Above the rail of a screw feeder, a small gearmotor turns a brush at 100 rpm to sweep off screws that don't hang by their heads, and this hub joins the brush to the motor's shaft. From the inner face of the hopper's wall, the 3 mm shaft (2.5 mm over its flat) ends at 8.5 mm, and the motor's screw heads, 4.5 mm either side of the shaft, stand 1.6 mm high; the nylon strip, 2 mm thick, 14 mm wide and 19.3 mm long, has to lie between 4 and 18 mm with its tips 22.3 mm from the axis, where they pass 0.3 mm above seated heads. A stalled motor gives 0.12 N m, or 0.12 / 0.0223 = 5.4 N at the tips; the hopper is dry, and 1,200 hubs are wanted each year.

The tips must run at 22.3 mm and the strip is 19.3 mm long, so its root has to sit 3 mm from the axis. A slot 2 mm wide with its floor at that height sets this without measuring, and the strip is glued in.

The hub is round, so I turn it from aluminium 6061, ream the 3 mm bore and then cut the slot through from end to end. Between bore and slot 1.5 mm of metal remains.

An M3 set screw holds the hub on the shaft's flat, on the side away from the slot. The diameter of 12 mm follows from it: a 5 mm long screw standing on the flat ends flush with the surface, so no screw can catch on it.

The length is 16 mm, from 2 to 18 mm off the wall. That clears the motor's screw heads by 0.4 mm, carries the strip over its full width and takes 6.5 mm of the shaft.

The part in FreeCAD (millimetres):

```python
"""Brush holder: y runs along the shaft from the hub's end by the motor, 2 mm off the hopper's wall."""

import FreeCAD as App
import Part
from FreeCAD import Vector

BRISTLE_W = 2
BRISTLE_ROOT = 3
BRUSH_L = 16
BRUSH_HUB = 12
GEAR_MOTOR_MICRO_SHAFT = 3  # shaft diameter
Y = Vector(0, 1, 0)
Z = Vector(0, 0, 1)

holder = Part.makeCylinder(BRUSH_HUB / 2, BRUSH_L, Vector(0, 0, 0), Y)
holder = holder.cut(Part.makeCylinder(GEAR_MOTOR_MICRO_SHAFT / 2, BRUSH_L, Vector(0, 0, 0), Y))
holder = holder.cut(Part.makeCylinder(3 / 2, BRUSH_HUB, Vector(0, 3.5, 0), Z))
holder = holder.cut(
    Part.makeBox(
        BRISTLE_W, BRUSH_L, BRUSH_HUB - BRISTLE_ROOT, Vector(-BRISTLE_W / 2, 0, -BRUSH_HUB)
    )
)

result = holder.removeSplitter()
Part.show(result)
```
